Stowage clip on the right side of a folding drone:
- It holds a folded rotor arm during transport. The arm swings in from outboard and is pulled out again by hand.
- Datum: midway between two M4 threads in the frame's flat outer face, 42 mm apart vertically.
- The arm wears a rubber band 43 mm across. Its axis passes 56 mm out from the face and 62.7 mm above the datum, and climbs 21° toward the tail.
- The same piece, turned half round, holds the rear arm below the frame.
- It should hold at least 60 N at the band and let go below about 150 N.
- Sun, cold mornings, fertiliser, washing.
- 2,000 a year.

A clip that gives way twice a day must bend without cracking, so I use unfilled PA6; glass filling would make it stiff and brittle. At this number an injection mould pays.

The piece is a C, 16 mm thick, open outboard. On each jaw a land follows the arm's 21° slant to within 3°, 12 mm wide on the upper jaw and 4 mm on the lower; the rest falls back so that the mould can open. The lower jaw has only a 0.6 mm barb. The upper one has a 2.5 mm barb, 10 mm beyond the arm's axis, and springs over the band. Pulled 6 mm out, the band has spread the jaws by 2.7 mm, which at an estimated 40 N/mm takes 108 N. It rubs on both jaws and climbs the barb at a slope of 0.2, so the pull is 108 × (0.2 + 2µ): about 130 N dry (µ = 0.5) and 65 N wet (µ = 0.2), both inside the range asked for. A 2 mm barb at 9 mm would spread the jaws by only 2.2 mm and hold a wet band with about 53 N, 7 N too little. Cold stiffens PA6, so it needs a trial with real mouldings, wet and cold too.

Pockets from one face leave mostly 2.4 mm walls, up to 4 mm against the frame, 2 mm ribs and a 3 mm floor, so that it cools fairly evenly. The bay widens both ways from a waist, so it leaves the mould from both sides. The screw heads sit 4 mm from the frame, and an 8 mm hole through the lower jaw lets the key reach the upper one. The screw holes lie across the mould's pull, so they are drilled afterwards.

The part in FreeCAD (millimetres):

```python
"""Clip right. As it stands for the front arm, x runs out from the frame's face, y up and z toward the tail; the datum lies at z = -8, in the middle of the thickness."""

import FreeCAD as App
import Part
from FreeCAD import Vector
from math import cos, radians, sin, tan

RIB_T, FLOOR_T = 2, 3                          # of the ribbed mouldings
HINGE_X, HINGE_Z, HINGE_TWIST = 218, 9, 21
BAND_D = 43
CLIP_X, CLIP_T, CLIP_OUT, CLIP_TIP, CLIP_BOLTS, CLIP_SEAT = 78, 16, 56, 70, (-21, 21), 4
CLIP_UP = HINGE_Z + (HINGE_X - CLIP_X) * tan(radians(HINGE_TWIST))
CLIP_TOP = 98
CLIP_WALL = 2.4
CLIP_WAIST = 12
CLIP_DRAFT = 3
CLIP_JAW = BAND_D / 2 / cos(radians(HINGE_TWIST))   # the arm lies aslant, and a land on each jaw slants with it
CLIP_BARBS = {-1: (5, 0.6), 1: (10, 2.5)}      # out from the arm's axis, and height; the upper jaw (1) springs over the band


def outline(points, radius):
    """A polygon with rounded corners."""
    points = [Vector(x, y, 0) for x, y in points]
    corners = []
    for i, corner in enumerate(points):
        back = (points[i - 1] - corner).normalize()
        ahead = (points[(i + 1) % len(points)] - corner).normalize()
        half = back.getAngle(ahead) / 2
        middle = (back + ahead).normalize() * (radius / sin(half) - radius)
        corners.append((corner + back * (radius / tan(half)), corner + middle, corner + ahead * (radius / tan(half))))
    edges = []
    for i, (start, middle, end) in enumerate(corners):
        edges.append(Part.Arc(start, middle, end).toShape())
        edges.append(Part.LineSegment(end, corners[(i + 1) % len(corners)][0]).toShape())
    return Part.Face(Part.Wire(edges))


def slot(a, b, width):
    """A slot with the centres of its round ends at a and b."""
    a, b = Vector(a[0], a[1], 0), Vector(b[0], b[1], 0)
    along = (b - a).normalize() * (width / 2)
    side = Vector(-along.y, along.x, 0)
    return Part.Face(Part.Wire([
        Part.LineSegment(a - side, b - side).toShape(),
        Part.Arc(b - side, b + along, b + side).toShape(),
        Part.LineSegment(b + side, a + side).toShape(),
        Part.Arc(a + side, a - along, a - side).toShape(),
    ]))


def tapered(face, start, end, taper):
    """A face drawn at z = 0, extruded from one height to another and narrowing on the way."""
    narrow = face.makeOffset2D(-abs(end - start) * tan(radians(taper)), 2).Wires[0]
    return Part.makeLoft([face.OuterWire.translated(Vector(0, 0, start)), narrow.translated(Vector(0, 0, end))], True, True)


def cored(face, wall, ribs, *solid):
    """The pockets that leave a wall round the face, ribs between pairs of points, and the solid shapes."""
    room = face.makeOffset2D(-wall)
    for a, b in ribs:
        room = room.cut(slot(a, b, RIB_T))
    for shape in solid:
        room = room.cut(shape)
    return room.Faces


def clip_bay(z, grow=0):
    """The room between the jaws at a depth z; it widens both ways from the waist."""
    slope, half = tan(radians(HINGE_TWIST)), CLIP_JAW + grow + abs(z - CLIP_WAIST) * tan(radians(CLIP_DRAFT))
    jaws = []
    for side, (x, barb) in CLIP_BARBS.items():
        y = CLIP_UP + side * (half + max(side * (CLIP_T / 2 - at) * slope for at in (z, CLIP_WAIST)))
        jaws.append([
            Vector(CLIP_OUT, y, z),
            Vector(CLIP_OUT + x - 2 * barb, y, z),
            Vector(CLIP_OUT + x, y - side * barb, z),
            Vector(CLIP_OUT + x + 1, y - side * barb, z),
            Vector(CLIP_TIP + 1, y + side * 0.3, z),
        ])
    low, high = jaws
    arc = Part.Arc(high[0], Vector(CLIP_OUT - half, (low[0].y + high[0].y) / 2, z), low[0]).toShape()
    return Part.Wire([arc] + Part.makePolygon(low + high[::-1]).Edges)


def clip_core(face, grow=0):
    """The bay from its waist to the closed face (0) or to the ribbed one."""
    return Part.makeLoft([clip_bay(z, grow) for z in (CLIP_WAIST, face)], True, True)


def clip_moulding():
    body = outline([(0, -30), (14, -30), (14, 13), (CLIP_TIP, 13), (CLIP_TIP, CLIP_TOP), (26, CLIP_TOP), (5, 31), (0, 29)], 3)
    web = body.cut(Part.Face(clip_bay(CLIP_T, -0.6).translated(Vector(0, 0, -CLIP_T)))).Faces[0]
    ribs = [((0, y), (14, y)) for y in (-14, 0, 14.3)] + [((0, 27.5), (CLIP_TIP, 27.5)), ((20, 28), (41, 48)), ((10, 60), (37, 60)), ((26, CLIP_TOP - 4), (45, 77)), ((58, CLIP_TOP), (58, 83))]
    seat = Part.makePlane(CLIP_SEAT - 0.1, 58, Vector(0, -30, 0))
    jaw_wall = clip_core(0, CLIP_WALL)
    pockets = [tapered(pocket, CLIP_T, FLOOR_T, 0.6).cut(jaw_wall) for pocket in cored(web, CLIP_WALL, ribs, seat)]
    part = tapered(body, 0, CLIP_T, 0.6)
    for face in (0, CLIP_T):
        part = part.cut(clip_core(face))
    for pocket in pockets:
        part = part.cut(pocket)
    return part


def make_clip_left():
    part = clip_moulding()
    for y in CLIP_BOLTS:
        part = part.cut(Part.makeCylinder(4, CLIP_TIP - CLIP_SEAT, Vector(CLIP_SEAT, y, CLIP_T / 2), Vector(1, 0, 0)))
        part = part.cut(Part.makeCylinder(2.25, CLIP_SEAT + 2, Vector(-1, y, CLIP_T / 2), Vector(1, 0, 0)))
    return part


piece = make_clip_left()

result = piece.mirror(Vector(0, 0, 0), Vector(0, 0, 1))
Part.show(result)
```
